- A hinged lid that clamps a film frame (194 bore, 228 outside) and carries a press above it.
- Datum: frame axis, underside; y rearward.
- An O-ring under the frame, centred on diameter 207.5, and the tape push up with 1,920 N together.
- A 170 wheel passes down through the middle.
- Hinge bar, radius 22, axis at y 252, z −1.5: flat 292 long with M6 threads at x ±35, ±120 and pin holes at ±100. Nothing may stand out behind its round.
- Two press cheeks on top at x ±50.5, 15 thick, feet y −192 to −162 and 142 to 237: M8 at y −172, 157.5, 222; 5 mm pins at 169, 210.5. They pull up with 625 N.
- Latch post below, y −158.5: M5 at x ±5. It holds 1,530 N at y −166.5.
- Strut blocks, 10 thick, end at x ±180, y 178, M4 screws 25 apart.
- Earth wire on top, M4 at x 14, y 222; its tie mount, M4 at x −14, y 222.
- 60 a year.

One flat plate has to clamp evenly and place hinge, press and latch, so it is milled from 6061 and its clamping face is cut last. The window is 204: clear of the wheel by 17 a side, while the face still lies over the O-ring. For that reason its lower edge has only a 0.5 chamfer.

The strut blocks set the width at 340. Beside the window 136 mm remain. At 12 thick, the moment there is 1,530 × 166 − 960 × 66 − 330 × 172 ≈ 134,000 N mm, so about 41 MPa.

In front the outline narrows to a nose that carries latch post and cheeks. Behind, a tail 291.6 wide fits between the bar's round ends and stops 17 past the axis, inside the bar's round.

The cheeks' M8 heads are sunk 8.3 into the underside. Pins, not screws, place cheeks and bar.

The model, in CadQuery:

```python
"""Lid."""

import math
import cadquery as cq

PITCH = {3: 0.5, 4: 0.7, 5: 0.8, 6: 1, 8: 1.25, 10: 1.5, 12: 1.75}
CORE = {3: 2.5, 4: 3.3, 5: 4.2, 6: 5, 8: 6.8, 10: 8.5, 12: 10.2}
CLEAR = {3: 3.4, 4: 4.5, 5: 5.5, 6: 6.6, 8: 9}
COUNTERBORE = {3: 6.5, 4: 8, 5: 10, 6: 11, 8: 14.5}
SIDES = (-1, 1)
EDGE = 0.5  # the usual chamfer
TIGHT = 0.02  # a pressed pin's hole is reamed so much under the pin
DOWEL_D = 5
DOWEL_PRESS = DOWEL_D - TIGHT
WINDOW_D = 204
LID_T = 12
LID_R = 170
LID_EDGE = 1
NOSE_Y, NOSE_HALF, NOSE_ROOT, NOSE_R, NOSE_BLEND = -197, 80, 98, 26, 25
HINGE_Y = 252
BAR_D = 44
BAR_END = 24
TAIL_HALF, TAIL_L = LID_R - BAR_END - 0.2, 17  # the tail ends within the bar's round, so that no gap closes behind the hinge
BAR_SCREWS, BAR_DOWELS = [(x, HINGE_Y) for x in (-120, -35, 35, 120)], [(s * 100, HINGE_Y) for s in SIDES]
LID_BOND_HOLES = [(s * 14, 222) for s in SIDES]  # for the earth wire's screw and its tie mount
CHEEK_X = 50.5
CHEEK_SCREW_Y, CHEEK_DOWEL_Y = (-172, 157.5, 222), (169, 210.5)
CHEEK_SCREWS = [(s * CHEEK_X, y) for s in SIDES for y in CHEEK_SCREW_Y]
CHEEK_DOWELS = [(s * CHEEK_X, y) for s in SIDES for y in CHEEK_DOWEL_Y]
POST_Y = -158.5
POST_SCREW_X = (-5, 5)
LID_BLOCK_PITCH = 25
LID_PIVOT_Y = 178
LID_BLOCK_Y = [LID_PIVOT_Y + k * LID_BLOCK_PITCH / 2 for k in SIDES]


def drill(plane, points, d, deep):
    return plane.pushPoints(points).circle(d / 2).extrude(deep)


def sink(size):
    """Depth of the counterbore for a socket cap screw."""
    return size + 0.3


def near(*point):
    return cq.selectors.NearestToPointSelector(point)


root, heel, tail = -math.sqrt(LID_R**2 - NOSE_ROOT**2), HINGE_Y - BAR_D / 2 - 0.5, HINGE_Y + TAIL_L
middle = math.atan2(root, NOSE_ROOT) / 2

# the right half
lid = (
    cq.Workplane("XY")
    .moveTo(0, NOSE_Y)
    .lineTo(NOSE_HALF, NOSE_Y)
    .lineTo(NOSE_ROOT, root)
    .threePointArc((LID_R * math.cos(middle), LID_R * math.sin(middle)), (LID_R, 0))
    .lineTo(LID_R, heel)
    .lineTo(TAIL_HALF, heel)
    .threePointArc((TAIL_HALF - 5, heel + 5), (TAIL_HALF, heel + 10))  # reliefs that clear the bar's ends
    .lineTo(TAIL_HALF, tail)
    .lineTo(0, tail)
    .close()
    .extrude(LID_T)
)
for (x, y), r in (((NOSE_HALF, NOSE_Y), NOSE_R), ((NOSE_ROOT, root), NOSE_BLEND), ((LID_R, heel), 3), ((TAIL_HALF, tail), 3)):
    lid = lid.edges(near(x, y, LID_T / 2)).fillet(r)

lid = lid.mirror("YZ", union=True)
lid = lid.faces("|Z").edges().chamfer(LID_EDGE)

lid = lid.cut(cq.Workplane("XY").circle(WINDOW_D / 2).extrude(LID_T))
lid = lid.edges(near(0, 0, LID_T)).chamfer(LID_EDGE)
lid = lid.edges(near(0, 0, 0)).chamfer(EDGE)  # small, so that the face lies over the O-ring

lid = lid.cut(drill(cq.Workplane("XY"), CHEEK_SCREWS, COUNTERBORE[8], sink(8)))
for d, points in (
    (CLEAR[8], CHEEK_SCREWS),
    (DOWEL_PRESS, CHEEK_DOWELS + BAR_DOWELS),
    (CLEAR[6], BAR_SCREWS),
    (CLEAR[5], [(x, POST_Y) for x in POST_SCREW_X]),
    (4, LID_BOND_HOLES),
):
    lid = lid.cut(drill(cq.Workplane("XY"), points, d, LID_T))

for s in SIDES:
    for d, deep in ((4, 12), (CORE[4], 12 + 3 * PITCH[4])):
        flank = cq.Workplane("YZ", origin=(s * LID_R, 0, 0))
        lid = lid.cut(drill(flank, [(y, LID_T / 2) for y in LID_BLOCK_Y], d, -s * deep))

result = lid
```
